Four corner posts make the frame of a robot's camera tower; this one stands at the front right and, turned half round, at the back left, so 100 are needed a year. It reaches from a foot plate to a cap 1,240 mm higher, each held by an M5 screw into its end. Cross members 20 mm square, with an M5 thread in their ends, meet its rear face 45, 585 and 1,125 mm above the foot and its inner side face 295, 795 and 1,070 mm above it, and none may turn. Flat skins lie on its two outer faces. Circuit boards and panels are screwed to it at heights that may change later.

Fixings that may move call for a slot all the way up, so I saw the post from 20 mm slotted 6063 profile and put slot nuts where they are needed. A plain tube would need a new hole for every change.

Both ends are tapped M5, 17 mm deep, in the profile's core. Each cross member gets one screw through the post. A single screw would let the member turn, so its end sits in a housing 0.8 mm deep and 20.1 mm high across the face, which also sets its height.

On the outer faces the screws sit in counterbores 10 mm wide and 6 mm deep. The 9.5 mm head wouldn't pass the slot's 6.2 mm mouth, and sunk this far it leaves the face flat for the skins.

The housings fall on two neighbouring faces, so this post has a hand. Turned half round, it serves the opposite corner too.

The part in CadQuery (millimetres):

```python
"""Right upright."""

import cadquery as cq

CLEAR = {2: 2.4, 3: 3.4, 4: 4.5, 5: 5.5, 6: 6.6}
PLATE = 6
FOOT_Z = 259
FRAME_TOP = 1505
FOOT_TOP = FOOT_Z + PLATE
BAR, SLOT_W, SLOT_LIP, SLOT_ROOM, SLOT_WALL, SLOT_DEPTH, BAR_CORE, BAR_CORNER = 20, 6.2, 1.6, 11, 3.4, 6, 4.2, 1  # profile 20, slot 6
BAR_THREAD, BAR_COUNTERBORE = 17, 10
HOUSED, HOUSED_W = 0.8, BAR + 0.1  # each cross member ends in a shallow housing across its upright, which locates and clocks it
POLE_H = FRAME_TOP - FOOT_TOP
RAIL_Z, RUNG_Z = (310, 850, 1390), (560, 1060, 1335)


def mirrored(half):
    """An outline from the corners of its half at +x."""
    return half + [(-x, y) for x, y in half[::-1]]


def bar_outline():
    """The corners of the 20 x 20 profile with its four slots."""
    half = BAR / 2
    flank = [(half - BAR_CORNER, half), (SLOT_W / 2, half), (SLOT_W / 2, half - SLOT_LIP), (SLOT_ROOM / 2, half - SLOT_LIP), (SLOT_ROOM / 2, half - SLOT_WALL),
             (SLOT_ROOM / 2 - SLOT_DEPTH + SLOT_WALL, half - SLOT_DEPTH)]
    side = mirrored(flank)
    return side + [(-y, x) for x, y in side] + [(-x, -y) for x, y in side] + [(y, -x) for x, y in side]


def bar(length):
    threads = (
        cq.Workplane("XY")
        .pushPoints([(0, 0, 0), (0, 0, length - BAR_THREAD)])
        .cylinder(BAR_THREAD, 5 / 2, centered=(True, True, False))
    )
    return (
        cq.Workplane("XY")
        .polyline(bar_outline()).close()
        .moveTo(0, 0).circle(BAR_CORE / 2)
        .extrude(length)
        .cut(threads)
    )


def upright_holes(hand):
    """Height and outward direction of each cross member's screw."""
    return [(z - FOOT_TOP, (0, -1, 0)) for z in RAIL_Z] + [(z - FOOT_TOP, (hand, 0, 0)) for z in RUNG_Z]


hand = -1

body = bar(POLE_H)
for z, out in upright_holes(hand):
    axis = cq.Vector(0, 0, z)
    outward = cq.Vector(*out)
    face = cq.Plane(origin=axis + outward * (BAR / 2), xDir=(0, 0, 1), normal=outward)
    housing = cq.Workplane("XY").box(2 * BAR, 2 * BAR, HOUSED_W).translate(axis - outward * (1.5 * BAR - HOUSED))
    body = (
        body.copyWorkplane(cq.Workplane(face))
        .pushPoints([(0, 0)])
        .cboreHole(CLEAR[5], BAR_COUNTERBORE, SLOT_DEPTH, depth=BAR)
        .cut(housing)
    )

result = body
```
